Three equal boards, glued edge to edge, make the bottom of a wooden drawer that holds 5 kg of cutlery or linen; this is one of them. Take the floor of the groove in the drawer's front as the datum. That groove is 6 mm deep and 8 mm high, and grooves of the same section run along both sides, with their floors 426 mm apart. The drawer's back stands above the bottom, with its rear face 408 mm from the datum, and the sides run on to 448 mm, open behind. The finished bottom slides in from there. Seasonal damp must not force the sides apart or open a slit at the front or back. At 600 drawers a year, that comes to 1,800 boards.

The grain direction settles this part. With the grain running front to back, the bottom would swell about 3 mm between the sides and push on them. I run it from side to side, so the movement goes backward, where the drawer is open.

The bottom is glued in the front groove only. Three teak boards of 138 mm make 414 mm, so it reaches 6 mm past the rear face of the back. At 0.7% it moves 2.9 mm and still covers the joint when dry.

The length of 424.5 mm leaves 1.5 mm between the groove floors, so the bottom never holds the corner joints open. The thickness of 7.5 mm slides in an 8 mm groove. Under 50 N over the 414 mm between the sides, the stress is 50 x 414/8 / (414 x 7.5²/6) = 0.7 MPa, which is very little for teak along the grain.

Each board is planed, shot on its edges and sawn to length.

The part in CadQuery (millimetres):

```python
"""Drawer bottom board. The bottom is glued in the front's groove only, and swells out under the back.

The origin is the middle of this one board, not the floor of the front's groove; x runs along the grain, y toward the drawer's back, z up.
"""

import cadquery as cq

WIDTH = 2040
OVERHANG = 20
POST = 46  # corner post's face
UPRIGHT = 36  # face of inner posts, dividers and back uprights
STRIPS = 3  # boards that are glued edge to edge into each wide panel
GAP = 2
SIDE_PLAY, END_PLAY = 0.5, 1.5  # come off a floating panel's thickness and length, so that it never holds a joint open
CASE_W = WIDTH - 2 * OVERHANG
LONG = CASE_W - 2 * POST
BAY = (LONG - 3 * UPRIGHT) / 4
DRAWER_W = BAY - 2 * GAP
FRONT_T = 18
SIDE_T = 16
DADO = 6
DRAWER_L = 460
TAIL = 40
BOTTOM_T = 8
INSIDE_W = DRAWER_W - 2 * SIDE_T
BOTTOM_FROM, BOTTOM_TO = FRONT_T - DADO, DRAWER_L - TAIL + DADO
x = INSIDE_W + 2 * DADO - END_PLAY
y = BOTTOM_TO - BOTTOM_FROM
z = BOTTOM_T - SIDE_PLAY

board = cq.Workplane("XY").box(x, round(2 * y / STRIPS) / 2, z)

result = board
```
